Each knuckle and middle-joint pin of a robot hand is closed at its ends by an M2 wafer-head screw, head 5 mm across and 0.8 mm high, which by itself would bear on little metal round the pin. Something under each head must cover the end of a 3 or 4 mm pin and rest on the aluminium round it, in a recess 7.8 mm in diameter; one of the 21 in each hand instead holds the thumb on its swing shaft, over a bush flange 7.5 mm across, against up to 30 N. Hands and handles brush past these places, and 10,500 are needed a year.

The ring has to be wider than the pin and nearly as flat as the screw head alone. At 10,500 a year it is a plain bar-turning job, and stainless 303 cuts freely and stays bright without a coating.

The outside is 7.6 mm, which drops into the 7.8 mm recess and also covers the whole 7.5 mm bush flange at the thumb. The ring is 1.1 mm thick.

A counterbore of 5.3 mm takes the 5 mm head and leaves a floor of 0.5 mm under it. The head then stands only 0.2 mm proud. The hole is 2.2 mm, so the screw pulls the floor onto the pin's end without binding.

The outer edge has a 0.3 mm chamfer, and the rings are tumbled, so nothing sharp meets a hand or a cable.

CAD program (CadQuery, mm):

```python
"""Pivot ring."""

import cadquery as cq

RING_D, RING_T, RING_FLOOR, RING_RECESS = 7.6, 1.1, 0.5, 5.3
CLEAR = {2: 2.2, 2.5: 2.7, 3: 3.4}

result = (
    cq.Workplane("XY")
    .circle(RING_D / 2)
    .extrude(RING_T)
    .faces(">Z")
    .edges()
    .chamfer(0.3)
    .faces(">Z")
    .workplane(origin=(0, 0, RING_T))
    .cboreHole(CLEAR[2], RING_RECESS, RING_T - RING_FLOOR)
)
```
